We need 400 a year of the member that runs fore and aft under each side of a patient chair's seat, from the hip hinge to a cross bar at the front. Taking the hip axis as datum, the hinge eye ends 28 mm from the axis and may point any way; the seat shell rests on the rail 65 mm below the axis and is held to it at 241 and 380 mm forward; the cross bar's rear face is 464 mm forward and spans 51 to 93 mm below. The hinge pulls each rail rearward with 1.66 kN and up with 0.39 kN when the footrest is stepped on, and the bender's radius is 60 mm.

The rail has to drop below the shell within a short length. Straight down does not work: a 90° bend of 60 mm radius uses 60 mm of the 77.5 mm drop, and the eye needs 28. Leaving the hinge at 60° below level, the tube keeps 27 mm of straight before its single bend.

Tube of 25 mm with its middle line 77.5 mm down puts its top at the shell's 65 mm, and it meets the cross bar within the bar's height.

Bending is greatest near the end of the bend. Where the bend ends, 79 mm forward, it is 1.66 × 77.5 - 0.39 × 79 = 98 N m. With a 5 mm wall that is 73 MPa, well under the 170 MPa of an aged 6061 weld. The wall also stands the clamping of two M5 screws, whose 5.5 mm holes pass right through. The rail is symmetrical, so left and right are the same part.

The model, in CadQuery:

```python
"""Seat rail."""

import math
import cadquery as cq

HIP_AT = (-322, 742)
KNEE_AT = (150, 621)
SIDES = (-1, 1)


def polar(r, angle, about=(0, 0)):
    return (about[0] + r * math.cos(math.radians(angle)), about[1] + r * math.sin(math.radians(angle)))


SEAT_RAIL_Y = 88.5
RAIL, RAIL_BEND_R = (25, 5), 60  # a wall that a screw through it does not crush
EYE_STEM = 28
SEAT_RAIL_T, SEAT_RAIL_DROP = -77.5, 60
KNEE_S = KNEE_AT[0] - HIP_AT[0]
BAR_SIZE = (16, 42)
THIGH_S = 241
SEAT_SCREWS = [(s, side * SEAT_RAIL_Y) for s in (THIGH_S, 380) for side in SIDES]
CLEAR = {3: 3.4, 4: 4.5, 5: 5.5, 6: 6.6, 8: 9, 10: 11, 12: 12.5}
SEAT_RAIL = [
    polar(EYE_STEM, -SEAT_RAIL_DROP),
    (-SEAT_RAIL_T / math.tan(math.radians(SEAT_RAIL_DROP)), SEAT_RAIL_T),
    (KNEE_S - BAR_SIZE[0] / 2, SEAT_RAIL_T),
]
start, corner, end = SEAT_RAIL
tube = RAIL
holes = [(s, 0) for s, _ in SEAT_SCREWS[::2]]

# the bend meets both legs this far from their corner
setback = RAIL_BEND_R * math.tan(math.radians(SEAT_RAIL_DROP / 2))
path = (
    cq.Workplane("XZ")
    .moveTo(*start)
    .lineTo(*polar(-setback, -SEAT_RAIL_DROP, about=corner))
    .tangentArcPoint((corner[0] + setback, corner[1]), relative=False)
    .lineTo(*end)
)

along = polar(1, -SEAT_RAIL_DROP)
section = cq.Plane(origin=(start[0], 0, start[1]), xDir=(0, 1, 0), normal=(along[0], 0, along[1]))
rail = (
    cq.Workplane(section)
    .circle(tube[0] / 2)
    .circle(tube[0] / 2 - tube[1])
    .sweep(path)
)

screws = (
    cq.Workplane("XY", origin=(0, 0, SEAT_RAIL_T))
    .pushPoints(holes)
    .circle(CLEAR[5] / 2)
    .extrude(tube[0], both=True)
)

result = rail.cut(screws)
```
